The spraying drone stands on two skids, one at each side. I need the skid bar itself.

Measured from the bar's middle, two legs meet it at 65 mm fore and aft. Their clamps grip a 20 mm round, reach 17 mm along the bar to either side of the leg, and have an M3 screw through the bar's middle; the two screws are parallel. Rubber cushions for a 20 mm round push 64 mm onto each end.

Loaded, the machine weighs 265 N. Its mass centre is about 310 mm above the ground and up to 20 mm off the middle. It must not nose over on a 30-degree slope. In a bad landing one end of one skid may take the full weight. Mud, fertiliser and rinsing water are normal. 6,000 a year.

Everything that meets the bar wants a 20 mm round, so a sawn tube needs no forming at all. I take aluminium 6061-T6, anodised against fertiliser.

The slope sets the length. At 30 degrees the mass centre moves 310 × tan 30 = 179 mm, and with the 20 mm offset the bar must reach 199 mm from its middle. I make it 464 mm long, which reaches 232 mm and tips at about 34 degrees.

The bad landing sets the wall. From the end to the clamp's edge is 150 mm, so 265 N gives 40 N m. With a 2 mm wall the section modulus is 464 mm³ and the stress 86 MPa, about a third of the metal's yield.

Two 3.4 mm holes, 65 mm from the middle and drilled in one jig, take the clamps' screws. These stop the bar from sliding or turning if a clamp loosens.

The model, in CadQuery:

```python
"""Skid."""

import cadquery as cq

CLEAR = {3: 3.4, 4: 4.5, 5: 5.5, 6: 6.6}  # ISO 273 clearance holes
SKID_L = 464
LEG_D = 20
LEG_WALL = 2
LEG_Y = 65

SKID_HOLES = (
    cq.Workplane("YZ", origin=(-LEG_D / 2 - 1, 0, 0))
    .pushPoints([(0, z) for z in (-LEG_Y, LEG_Y)])
    .circle(CLEAR[3] / 2)
    .extrude(LEG_D + 2)
)

part = (
    cq.Workplane("XY", origin=(0, 0, -SKID_L / 2))
    .circle(LEG_D / 2)
    .circle(LEG_D / 2 - LEG_WALL)
    .extrude(SKID_L)
    .cut(SKID_HOLES)
)

result = part
```
